The top of a 110 g toy quadcopter's body ties its four arms together and closes over a lower shell and four feet at a seam 33.5 mm above the floor, which steps down to 29 mm outboard of each rotor shaft. Measured from the craft's centre along each arm, and up from the floor, it is pulled down on seats at 31 mm (height 40.5), at 64.5 and 73 mm (height 33), and at 82.9 mm, 7 mm to each side (height 31.4); it covers an 8 mm motor at 81.6 mm whose tail ends at height 47, lets out a 6.9 mm bearing tube at 95 mm that ends at 45.5, and carries a propeller guard screwed down at 107 mm on a face at height 36. Blades sweep as low as 53 mm over the motors, the craft falls 1 m onto hard floors, and 100,000 are needed a year.

One piece has to span four arms, look good and weigh little, so it is an injection moulding in ABS, which is tough and takes a gloss. The dome is 0.9 mm thick and the pods mostly 1.0 mm. Raised ridges and scooped flanks fold the thin skin, which stiffens the arms.

Bosses 3.6 mm across reach down to every seat, some of them below the seam, with pilots of about 1.3 mm for 1.7 mm tapping screws from below, so their heads don't show on top. Over each motor a cap rises to 50 mm, 3 mm under the blades, and two ribs inside it stop 0.4 mm above the motor's tail. A flute runs up each side of the cap from the hole of a pod screw.

The 9 mm opening clears the bearing tube by about 1 mm all round. Outer sides have 1.5° of draft, bosses 0.6°.

The part in FreeCAD (millimetres):

```python
"""Upper shell."""

import math

import FreeCAD as App
import Part
from FreeCAD import Vector

ROTOR_R = 95
WALL = 1.0
DRAFT = 1.5
PIN_DRAFT = 0.6  # on bosses, ribs and bores
SEAM_Z = 33.5
DOME_WALL = 0.9
SCREW_PILOT = 1.35
SMALL_PILOT = 1.1
BOSS_D = 3.6
SHELL_SCREWS = ((31, 39.5), (64.5, 32))  # place along each arm and height of the seat
NECK_SCREW = (73, 32)
POD_SCREW_X = -12.1
POD_SCREW_Y = 7
FLANK = (
    (20.5, 20.5, 40.6, 12.5, 47.5, 4.0),
    (25.0, 16.9, 40.5, 10.8, 47.4, 3.8),
    (31.0, 14.3, 40.3, 8.4, 47.0, 3.2),
    (39.0, 12.1, 40.0, 6.6, 46.0, 2.6),
    (48.0, 10.4, 39.5, 5.5, 44.8, 2.2),
    (58.0, 8.8, 39.0, 4.5, 43.4, 1.8),
    (69.0, 7.6, 38.6, 3.7, 41.7, 1.4),
)
CROWN = ((0, 51), (20, 50), (42, 47.2), (70, 41.9))  # radius, height
SHOULDER_R = 2.8
ARM_END = 65.6
NECK = (7.6, 38.5, 42.3)  # half width, shoulder, top
GROOVE_DEPTH, NECK_BEAD = 0.45, ((66.1, 0.55), (66.9, 0.15), (68, 0), (69.1, 0.15), (69.9, 0.55))  # the round bead between the grooves: place and depth
POD = (
    (-27.0, 7.6, 38.5, 42.3, 28.0),
    (-24.0, 7.6, 38.5, 42.3, 28.0),
    (-20.5, 7.9, 38.5, 42.0, 27.8),
    (-17.0, 8.9, 38.4, 41.4, 26.7),
    (-13.0, 10.5, 38.2, 40.4, 25.0),
    (-9.0, 11.9, 38.1, 39.7, 24.2),
    (-4.5, 12.8, 38.0, 39.3, 24.0),
    (0.0, 13.0, 38.0, 39.2, 24.0),
)
POD_START = -24.6
POD_R = POD[-1][1]
NOSE_STRETCH = 1.17  # the outer half of a pod is an ellipse
NOSE_SEAM_Z, SHELF_Z, LEDGE_Z, RECESS_R = 29, 31.5, 36, 11.7
TURRET = ((35, 1.6, 8.5, 10.1), (38.5, 1.5, 8.1, 9.6), (42, 0.9, 7.1, 7.9), (45.5, 0, 5.7, 5.7))  # height, offset, half length, half width
TURRET_BORE = 9
NOTCH_Z, NOTCH_W = 41, (3.4, 6.4)
CAP_D, CAP_Z, CAP_DRAFT = 11.6, 49.8, 2.5
FLUTE_D, FLUTE_Z, FLUTE_DRAFT = 2.8, 38.9, 1.5  # a flute runs up each side of the cap from the hole of a pod screw
GUARD_SCREW_X = 12
MODULE = 0.4
PINION_TEETH = 11
WHEEL_TEETH = 56
MOTOR_X = -MODULE * (PINION_TEETH + WHEEL_TEETH) / 2
MOTOR_D = 8
MOTOR_L = 16.5
CARRIER_Z = 29.5
MOTOR_Z = SHELF_Z - WALL
PEG_Z = CARRIER_Z + 0.9
LUG_TOP = PEG_Z + WALL


def slope(degrees):
    return math.tan(math.radians(degrees))


def loft(sections, ruled=False):
    """A solid through closed wires."""
    return Part.makeLoft(sections, True, ruled, False, 8)


def rectangle(x, y, z, length, width):
    """A level rectangle about a point."""
    a, b = length / 2, width / 2
    corners = ((-a, -b), (a, -b), (a, b), (-a, b), (-a, -b))
    return Part.makePolygon([Vector(x + i, y + j, z) for i, j in corners])


def post(at, d, tip, root, draft=PIN_DRAFT):
    """A round boss or core pin along Z, d across at its tip and wider toward its root."""
    length = abs(root - tip)
    return Part.makeCone(d / 2, d / 2 + length * slope(draft), length, Vector(*at, tip), Vector(0, 0, math.copysign(1, root - tip)))


def pilot(at, d, mouth, bottom):
    """A cored hole for a tapping screw, d across at its mouth and narrower toward its bottom."""
    return post(at, d - 2 * abs(bottom - mouth) * slope(PIN_DRAFT), bottom, mouth + math.copysign(0.5, mouth - bottom))


def rib(at, length, width, tip, root, draft=PIN_DRAFT):
    """A rib or a rectangular core along Z, length (X) by width (Y) at its tip and larger toward its root."""
    grow = 2 * abs(root - tip) * slope(draft)
    return loft([rectangle(*at, z, length + g, width + g) for z, g in ((tip, 0), (root, grow))], True)


def inset(points, by):
    """An open line of points moved to its left, with mitred corners."""
    points = [Vector(*p) for p in points]
    normals = [Vector(a.y - b.y, b.x - a.x, 0).normalize() for a, b in zip(points, points[1:])]
    pairs = zip([normals[0], *normals], [*normals, normals[-1]])
    moved = [p + (m + n) * (by / (1 + m.dot(n))) for p, (m, n) in zip(points, pairs)]
    return [(p.x, p.y) for p in moved]


def contour(points, radii):
    """A closed outline through points; radii maps the index of a corner to its radius."""
    points, corners = [Vector(*p) for p in points], []
    for k, p in enumerate(points):
        radius = radii.get(k, 0)
        if not radius:
            corners.append((p, None, p))
            continue
        come = (p - points[k - 1]).normalize()
        go = (points[(k + 1) % len(points)] - p).normalize()
        half = come.getAngle(go) / 2
        cut = radius * math.tan(half)
        middle = p + (go - come).normalize() * (radius / math.cos(half) - radius)
        corners.append((p - come * cut, middle, p + go * cut))
    edges = []
    for (start, middle, end), following in zip(corners, corners[1:] + corners[:1]):
        if middle is not None:
            edges.append(Part.Arc(start, middle, end).toShape())
        edges.append(Part.LineSegment(end, following[0]).toShape())
    return Part.Wire(edges)


def oval_loft(rows, ruled=True):
    """A solid through level ellipses: (height, offset along X, half length, half width)."""
    turns = [math.pi * (1 + k / 8) for k in range(16)]
    ovals = []
    for z, x, a, b in rows:
        oval = Part.BSplineCurve()
        oval.interpolate(
            Points=[Vector(x + a * math.cos(t), b * math.sin(t), z) for t in turns],
            PeriodicFlag=True,
            Parameters=[float(k) for k in range(17)],
        )
        ovals.append(Part.Wire([oval.toShape()]))
    return loft(ovals, ruled)


def nose_loft(rows):
    """An elliptical band round the rotor shaft through (half width, height)."""
    return oval_loft([(z, 0, r * NOSE_STRETCH, r) for r, z in rows])


def on_arms(*shapes):
    return [shape.copy().rotated(Vector(0, 0, 0), Vector(0, 0, 1), 90 * k) for k in range(4) for shape in shapes]


def flank(profile):
    """What is cut away between the arms along +X and +Y; profile gives a row's section, inward from the seam and up."""
    rows = [(r[1], r[0], *r[2:]) for r in FLANK[:0:-1]] + list(FLANK)
    run = [0.0]
    for a, b in zip(rows, rows[1:]):
        run.append(run[-1] + math.dist(a[:2], b[:2]))
    curves = []
    for columns in ((0, 1), (0, 3, 4), (0, 2, 5)):
        curve = Part.BSplineCurve()
        curve.interpolate(Points=[Vector(*(r[k] for k in columns)) for r in rows], Parameters=run)
        curves.append(curve)
    seam, ridge, shoulder = curves
    length = seam.length()
    up = Vector(0, 0, 1)
    sections = []
    for step in range(25):
        point, ridge_at, shoulder_at = (curve.value(run[-1] * step / 24) for curve in curves)
        way = seam.getD1(seam.parameterAtDistance(length * step / 24, 0.0))[1].normalize()
        place = App.Placement(point, App.Rotation(way.cross(up), up, way * -1))
        section = profile(shoulder_at.y, ridge_at.y, ridge_at.z, shoulder_at.z)
        sections.append(section.transformed(place.toMatrix()))
    return loft(sections)


def star(end, z0, z1):
    """The four-armed blank from which the flanks are cut."""
    points = [
        App.Rotation(Vector(0, 0, 1), 90 * k).multVec(Vector(x, y, z0))
        for k in range(4)
        for x, y in ((end, -12), (end, 12), (23, 23))
    ]
    return Part.Face(Part.makePolygon(points + points[:1])).extrude(Vector(0, 0, z1 - z0))


def arch(x, half, shoulder, top, wall=0.0):
    """A cross section of the neck and pod, reaching below the seam."""
    low, side, crest = SEAM_Z - 1 - wall, shoulder - 0.7 * wall, top - wall
    y0, y1 = (half - wall - (z - SEAM_Z) * slope(DRAFT) for z in (low, side))
    radius = 1.9 - wall
    # The roof is an arc about hub; a fillet about middle leads into it from the side
    rise = crest - side
    roof_r = (y1**2 + rise**2) / (2 * rise)
    hub = Vector(x, 0, crest - roof_r)
    up = Vector(0, y1 - y0, side - low).normalize()
    out = Vector(0, up.z, -up.y)
    start = Vector(x, y1, side) - out * radius - hub
    along = start.dot(up)
    middle = hub + start + up * (math.sqrt(along**2 - start.dot(start) + (roof_r - radius) ** 2) - along)
    way = (middle - hub).normalize()
    right = [
        Vector(x, y0, low),
        middle + out * radius,
        middle + (out + way).normalize() * radius,
        middle + way * radius,
    ]
    left = [Vector(p.x, -p.y, p.z) for p in right]
    curves = [
        Part.LineSegment(right[0], right[1]),
        Part.Arc(right[1], right[2], right[3]),
        Part.Arc(right[3], Vector(x, 0, crest), left[3]),
        Part.Arc(left[3], left[2], left[1]),
        Part.LineSegment(left[1], left[0]),
        Part.LineSegment(left[0], right[0]),
    ]
    return Part.Wire([curve.toShape() for curve in curves])


def below_seam(reach=40):
    """All that lies under the seam of a pod, which steps down beside the shaft."""
    step = (SEAM_Z - NOSE_SEAM_Z) * slope(4)
    outline = [(-ROTOR_R, SEAM_Z), (0, SEAM_Z), (step, NOSE_SEAM_Z), (reach, NOSE_SEAM_Z), (reach, -reach), (-ROTOR_R, -reach)]
    points = [Vector(x, -reach, z) for x, z in outline]
    return Part.Face(Part.makePolygon(points + points[:1])).extrude(Vector(0, 2 * reach, 0))


def upper_body(wall):
    """The domed X with its scooped flanks and raised ridges; with a wall, the room inside it."""
    def profile(shoulder, ridge_in, ridge_z, bevel):
        low = SEAM_Z - 4
        side = [((low - SEAM_Z) * slope(DRAFT), low), ((shoulder - SEAM_Z) * slope(DRAFT), shoulder), (ridge_in, ridge_z), (ridge_in + bevel, ridge_z + bevel)]
        side = inset(side, -wall)
        return contour([*side, (side[-1][0], 56), (-9, 56), (-9, side[0][1])], {1: SHOULDER_R - wall})

    points = [Vector(r, 0, z - wall) for r, z in CROWN]
    crown = Part.BSplineCurve()
    crown.interpolate(Points=points, InitialTangent=Vector(1, 0, 0), FinalTangent=Vector(1, 0, -0.21))
    sides = Part.makePolygon([points[-1], Vector(CROWN[-1][0], 0, SEAM_Z - 3), Vector(0, 0, SEAM_Z - 3), points[0]])
    dome = Part.Face(Part.Wire([crown.toShape(), *sides.Edges])).revolve(Vector(0, 0, 0), Vector(0, 0, 1), 360)
    body = dome.common(star(ARM_END - wall, SEAM_Z - 1 - wall, 55))
    return body.cut(on_arms(flank(profile)))


def upper_pod_skin():
    cap = post((MOTOR_X, 0), CAP_D, CAP_Z, LEDGE_Z, CAP_DRAFT)
    cap = cap.makeFillet(0.8, [e for e in cap.Edges if e.CenterOfMass.z > CAP_Z - 0.01])
    cap = cap.fuse(Part.makeTorus(1.3, 0.2, Vector(MOTOR_X, 0, CAP_Z)))  # the small ring on top of the cap

    pod = loft([arch(POD_START, *NECK), *(arch(*row[:4]) for row in POD[2:])])
    for shape in (
        Part.Face(arch(ARM_END - ROTOR_R - 0.8, *NECK, GROOVE_DEPTH)).extrude(Vector(6.5, 0, 0)),  # the floor of the two grooves
        loft([arch(r - ROTOR_R, *NECK, depth) for r, depth in NECK_BEAD]),  # the bead between them
        nose_loft([(POD_R + 0.03, NOSE_SEAM_Z - 1), (POD_R - 0.06, SHELF_Z)]),  # shelf under the guard's collar
        nose_loft([(RECESS_R, SHELF_Z - 0.5), (RECESS_R - 0.15, LEDGE_Z)]),
        oval_loft(TURRET, ruled=False),
        cap,
    ):
        pod = pod.fuse(shape)
    return pod.cut(below_seam())


def upper_pod_room():
    turret = [(z - WALL * (0.5 if z < TURRET[-1][0] else 1), x, a - WALL * 0.9, b - WALL * 0.9) for z, x, a, b in TURRET]
    room = loft([arch(POD_START + WALL, *NECK, WALL), *(arch(*row[:4], WALL) for row in POD[2:-1]), arch(-WALL, *POD[-1][1:4], WALL)])
    for shape in (
        Part.Face(arch(ARM_END - ROTOR_R - 1.5, *NECK, WALL + GROOVE_DEPTH)).extrude(Vector(8, 0, 0)),
        nose_loft([(POD_R - WALL + 0.03, NOSE_SEAM_Z - 1), (POD_R - WALL - 0.04, SHELF_Z - WALL)]),
        nose_loft([(RECESS_R - WALL, SHELF_Z - 1.5), (RECESS_R - WALL - 0.15, LEDGE_Z - WALL)]),
        oval_loft(turret, ruled=False),
        post((MOTOR_X, 0), CAP_D - 2 * WALL, CAP_Z - WALL, LEDGE_Z - 0.5, CAP_DRAFT),
    ):
        room = room.fuse(shape)
    return room


UPPER_BOSSES = [((r, 0), z + WALL) for r, z in (*SHELL_SCREWS, NECK_SCREW)] + [((ROTOR_R + POD_SCREW_X, side * POD_SCREW_Y), LUG_TOP) for side in (-1, 1)]


def upper_shell_forms():
    """The skin, the room inside, the bosses and ribs, the holes cored from inside, and the openings cut from outside."""
    pod, roof, turret_top = Vector(ROTOR_R, 0, 0), CROWN[0][1], TURRET[-1][0]
    under = Part.makeBox(2 * ROTOR_R, 2 * ROTOR_R, 10, Vector(-ROTOR_R, -ROTOR_R, SEAM_Z - 10))
    skin = upper_body(0).cut(under).fuse(on_arms(upper_pod_skin().translated(pod)))
    room = upper_body(DOME_WALL).fuse(on_arms(upper_pod_room().translated(pod)))
    guard = (ROTOR_R + GUARD_SCREW_X, 0)
    inside = [post(at, BOSS_D, z, roof if at[1] == 0 else 40.5) for at, z in UPPER_BOSSES] + [post(guard, 3.2, MOTOR_Z, LEDGE_Z)]
    inside += [post(at, FLUTE_D + 2 * DOME_WALL, FLUTE_Z + 0.5, CAP_Z - WALL / 2, FLUTE_DRAFT) for at, _ in UPPER_BOSSES[-2:]]  # the wall behind each flute
    # Two stops over the rim of the motor's tail; the leads pass between them
    inside += [rib((ROTOR_R + MOTOR_X - 1, side * (MOTOR_D / 2 + 0.2)), DOME_WALL, 2.4, MOTOR_Z + MOTOR_L + 0.4, CAP_Z - WALL / 2) for side in (-1, 1)]
    pilots = [pilot(at, SCREW_PILOT, z, depth) for (at, z), depth in zip(UPPER_BOSSES, (47.7, 41.6, 41))]
    openings = [post(at, SCREW_PILOT - 0.1, z - 0.5, FLUTE_Z + 1).fuse(post(at, FLUTE_D, FLUTE_Z, CAP_Z + 1, FLUTE_DRAFT)) for at, z in UPPER_BOSSES[-2:]] + [pilot(guard, SMALL_PILOT, LEDGE_Z, MOTOR_Z - 0.5)]
    openings.append(post((ROTOR_R, 0), TURRET_BORE, turret_top - 2, turret_top + 1, 3))
    openings.append(loft([rectangle(ROTOR_R + 7, 0, z, 8 + k, w) for k, (z, w) in enumerate(zip((NOTCH_Z, turret_top + 0.5), NOTCH_W))], True))
    return skin, room, on_arms(*inside), on_arms(*pilots), on_arms(*openings)


skin, room, inside, pilots, openings = upper_shell_forms()

# the bosses reach down into the lower shell and the feet: blanks under the skin, which the room trims to the bosses
blanks = [Part.makeCylinder(2.1, SEAM_Z + 1.3 - z, Vector(*at, z - 0.3)) for at, z in UPPER_BOSSES if z < SEAM_Z]
# the room is deepened round the pod screws, whose bosses end below its floor
wells = [Part.makeCylinder(2.3, 1.6, Vector(*at, z - 0.5)) for at, z in UPPER_BOSSES[-2:]]

shell = skin.fuse(on_arms(*blanks))
shell = shell.cut(room.fuse(on_arms(*wells)).cut(inside))
shell = shell.cut(pilots + openings)

result = shell.removeSplitter()
Part.show(result)
```
